- A horizontal bracket at the stern of an underwater vehicle. It carries one thruster below and one corner of the float above. One is used on each side; 80 a year.
- Datum: x aft from the vehicle's middle, y outboard from its centre line, in mm.
- Inboard: a metal rail with its face at y 96 and M5 screws at x 196 and 260.
- Outboard: a side plate with a rebate 15.4 high, floor at y 230, from x 210 to 295; M5 screws at x 225 and 260. All edge screws lie at mid-height.
- Below: a thruster bracket on two M5 screws through (200, 133) and (218, 123). Thrust is 65 N either way, acting 122 below the underside.
- Above: a float post, 30 across, on an M8 screw through (246, 179).
- Keep out of a vertical water jet of radius 48 about (135, 154).
- Permanent sea water, 4 to 30 °C.

The thruster puts 65 × 0.122 = 8 N m into the piece beside the rail, while the float pulls beside the side plate. I rout it from HDPE sheet planed to 15 ± 0.2 mm, which fits the rebate, does not corrode and needs no tool. Sheet as extruded can be 0.5 mm over, which is too thick for the 15.4 mm rebate.

Screws entering the edge would creep out of a plastic thread. Each therefore meets an 8 mm steel barrel nut, pressed into a blind cross hole 13 mm from the edge. That leaves 9 mm of plastic for the nut to pull against. The blind floor sets the nut at the screw's height.

The edge screws lie at mid-thickness, so the same piece turned over serves the other side. The outline is cut away between the thruster's seat and the float post's, leaving a 36 mm wide neck at the aft edge. Its forward corner is rounded at 8 mm and passes the jet's axis at 50 mm.

The model, in build123d:

```python
"""Wing."""

import math
from build123d import *

Y = Vector(0, 1, 0)
Z = Vector(0, 0, 1)
SIDES = FORE, AFT = (-1, 1)
UP = (Align.CENTER, Align.CENTER, Align.MIN)
WIDTH = 480
PLATE_T = 12
INNER = WIDTH / 2 - PLATE_T
REBATE = 2
SPAN = INNER + REBATE
DECK_T, NUT_INSET, NUT_D, NUT_L, NUT_TIGHT = 15, 13, 8, 10, 0.1
WING_ROOT = 184
WING_TIP = 213
WING_END = 292
WING_SCREW_X = (225, 260)
WING_RAIL_X = (196, 260)
RAIL_Y = 91
RAIL_T = 5
WELL_AT = (246, 179)
DRIVE_AT = {FORE: (208, 165), AFT: (209, 128)}
DRIVE_ANGLE = {FORE: 20, AFT: 30}
PAD_PITCH = 20
CLEAR = {3: 3.4, 4: 4.5, 5: 5.5, 6: 6.6, 8: 9}


def polar(r, angle, z=0):
    return Vector(r * math.cos(math.radians(angle)), r * math.sin(math.radians(angle)), z)


def hole(spot, along, d, depth, **more):
    return {"at": tuple(Vector(spot)), "along": tuple(along), "d": d, "depth": depth, **more}


def drill(holes):
    """Cuts the holes out of the part being built; threads are plain, at the major diameter."""
    for h in holes:
        with Locations(Plane(h["at"], z_dir=h["along"])):
            Cylinder(h.get("ream", h["d"]) / 2, h["depth"], align=UP, mode=Mode.SUBTRACT)
            if "tap" in h:
                Cylinder(h["tap"] / 2, h["tap_depth"], align=UP, mode=Mode.SUBTRACT)
            if "countersink" in h:
                Cone(h["countersink"] / 2, 0, h["countersink"] / 2, align=UP, mode=Mode.SUBTRACT)


def outline(corners):
    """A face from corners (x, y, radius)."""
    face = Face(Wire.make_polygon([c[:2] for c in corners]))
    for x, y, r in corners:
        if r:
            face = face.fillet_2d(r, [face.vertices().sort_by_distance((x, y, 0))[0]])
    return face if face.normal_at().Z > 0 else -face


def nut_holes(screws, thickness=DECK_T):
    """For each screw that enters a deck's edge (x, y, inward): its own hole, and across it the barrel nut's, which grips the nut and whose floor sets its height."""
    return ([hole((x, y, 0), s * Y, CLEAR[5], 23) for x, y, s in screws],
            [hole((x, y + s * NUT_INSET, thickness / 2), -Z, NUT_D - NUT_TIGHT, (thickness + NUT_L) / 2) for x, y, s in screws])


def face_holes(spots, size, thickness=DECK_T):
    return [hole((x, y, thickness / 2), -Z, CLEAR[size], thickness) for x, y in spots]


PYLON_SPOTS = {e: [tuple(Vector(DRIVE_AT[e]) + polar(s * PAD_PITCH / 2, -DRIVE_ANGLE[e]))[:2] for s in SIDES] for e in SIDES}
WING_EDGE_HOLES, WING_NUT_HOLES = nut_holes([(x, SPAN, -1) for x in WING_SCREW_X] + [(x, RAIL_Y + RAIL_T, 1) for x in WING_RAIL_X])
WING_HOLES = {e: WING_NUT_HOLES + face_holes(PYLON_SPOTS[e], 5) + face_holes([WELL_AT], 8) for e in SIDES}
WING_CORNERS = [(WING_ROOT, RAIL_Y + RAIL_T, 3), (WING_END, RAIL_Y + RAIL_T, 3), (WING_END, SPAN, 3), (WING_TIP, SPAN, 3), (WING_TIP, 200, 10)]


def wing_face():
    """Aft: carries a pylon beside the rail and a float post beside the plate, and is cut away between them."""
    return outline([*WING_CORNERS, (231, 162, 10), (256, 160, 9), (256, 138, 9), (239, 138, 10), (WING_ROOT, 154, 8)])


face = wing_face()
thickness = DECK_T
holes = WING_HOLES[AFT] + WING_EDGE_HOLES

with BuildPart() as p:
    extrude(face, thickness / 2, both=True)
    drill(holes)

result = p.part
```
